On top of a drone, one upward-looking infrared receiver listens for echoes from walls all round. It needs a cover that lets 940 nm light in from every side, hides the receiver, and survives knocks. Heights are from the cover's seat.

- Seat: the floor of a round hole, 5.3 mm in diameter and 1.5 mm deep, in the roof. Only a ring outside 4.7 mm diameter supports the cover; inside that the floor is 0.6 mm lower.
- Receiver: 3 mm diameter with a hemispherical head, its top at 2.6 mm, on the hole's axis.
- The cover is bonded in, and may be turned any way round.
- It may stand up to 3 mm above the roof.
- 100,000 a year.

Light has to arrive equally from all sides, so the cover is a body of revolution: a thimble with a hemispherical top. Polycarbonate takes knocks, and dyed black it hides the receiver yet stays clear to infrared. Injection moulding gives both curved surfaces their polish from the tool.

It is 5.2 mm across, an easy fit in the 5.3 mm hole, and the outer 0.25 mm of its 1 mm wall stands on the supporting ring. The inside is 3.2 mm wide and ends at 2.8 mm, so the receiver has 0.1 mm at its sides and 0.2 mm above. Inner and outer hemispheres share one centre, which keeps the wall even over the whole dome.

The top is at 3.8 mm, or 2.3 mm above the roof. That lets 1.1 mm of the receiver's head stand above the roof line, where level light can reach it. The gate goes under the foot's inner edge, where the lower floor leaves room for its mark.

The model, in CadQuery:

```python
"""Receiver dome. A thimble over the receiver's head."""

import cadquery as cq

WALL = 1.0
PLAY = 0.1  # a side, round the receiver
LED_D = 3
DOME_D = 5.2
DOME_H = 2.3
DOME_SUNK = 1.5
FRONT = "XZ"  # sketches in x and z; its own z is -y

high = DOME_SUNK + DOME_H


def thimble(d, top):
    return (
        cq.Workplane(FRONT)
        .lineTo(d / 2, 0)
        .lineTo(d / 2, top - d / 2)
        .tangentArcPoint((0, top), relative=False)
        .close()
        .revolve(360, (0, 0), (0, 1))
    )


dome = thimble(DOME_D, high).cut(thimble(LED_D + 2 * PLAY, high - WALL))

result = dome
```
